A drone's aileron is a shallow hollow wedge. This part is its upper face, which must continue the wing's upper surface. That surface is flat behind the hinge line.

Datum: inner end of the hinge line at the edge of the wing's opening. Sizes lie in the upper surface.
- The opening is 488 mm long. The wing's trailing edge is 76 mm behind the hinge line at the inner end and 52 mm at the outer.
- The fixed skin ends 0.6 mm ahead of the hinge line and is 0.7 mm thick.
- A cloth hinge and a thin formed pan are bonded underneath.
- The control horn, 1.5 mm thick, has a tab 6 mm long that must be anchored here, 205 mm outboard and 23 mm aft.
- Swings 22 degrees up and 28 down. The servo can put 1.0 N·m on the horn.
- Full sun, painted white.
- One per wing, left and right: 240 a year.

Because the surface is flat here, the skin needs no forming. I rout it from 0.7 mm ASA sheet, level with the fixed skin beside it. ASA stands the sun and bonds to the formed pan.

The plate is 486 mm long, which leaves 1 mm at each end of the opening. It starts 0.6 mm behind the hinge line, so the gap to the fixed skin is 1.2 mm. Its chord tapers from about 75.5 to 51 mm with the wing.

A slot of 6.3 x 1.8 mm takes the horn's tab. A 1.5 mm cutter leaves its corners round, and the square tab would catch there by 0.1 mm, so they are filed square. With the tab through the skin, the horn's load goes into the edges of the slot as well as the glue.

The part has no top or bottom until it is painted, so the same piece turned over serves the other wing.

The model, in OpenSCAD:

```openscad
/*
Aileron skin, as it lies on the left wing.

The origin is on the hinge line at the horn, 205 mm outboard of the brief's datum, and halfway through the skin; x runs outboard, y aft, z up.
*/

$fn = 96;

SLOPE = 0.185;  // of the aerofoil's flat upper rear
END_TE = -52;
PANEL = 1065;  // root to the tip piece
SKIN = 0.7;

// The aileron's place on the wing
X0 = 552;
X1 = 1040;
HINGE_Y = -102;
SERVO_X = 757;

HINGE_GAP = 1.2;
END_GAP = 1;
HORN_T = 1.5;
HORN_Y = 23;
HORN_TAB = 6;

eps = 0.1;

function unit(v) = v / norm(v);

// The wing's trailing edge at x
function trail(x) = END_TE * x / PANEL;

// Directions in the plane of the upper skin
along = unit([1, 0, SLOPE * END_TE / PANEL]);
normal = unit(cross(along, [0, 1, -SLOPE]));
aft = cross(normal, along);

// A point of the wing's plan, laid flat in the plane of the skin
function skin_point(x, y) =
    let (
        dx = x - SERVO_X,
        dy = y - HINGE_Y,
        p = [dx, dy, SLOPE * (trail(dx) - dy)]
    )
    [p * along, p * aft];

function surface_corners() =
    let (
        a = X0 + END_GAP,
        b = X1 - END_GAP,
        front = HINGE_Y + HINGE_GAP / 2
    )
    [
        skin_point(a, front),
        skin_point(b, front),
        skin_point(b, trail(b) - 0.2),
        skin_point(a, trail(a) - 0.2)
    ];

module plate(thickness) {
    translate([0, 0, -thickness / 2])
        linear_extrude(height = thickness)
            children();
}

difference() {
    plate(SKIN)
        polygon(surface_corners());

    // Slot for the horn's tab
    translate([0, HORN_Y, 0])
        cube([HORN_T + 0.3, HORN_TAB + 0.3, SKIN + 2 * eps], center = true);
}
```
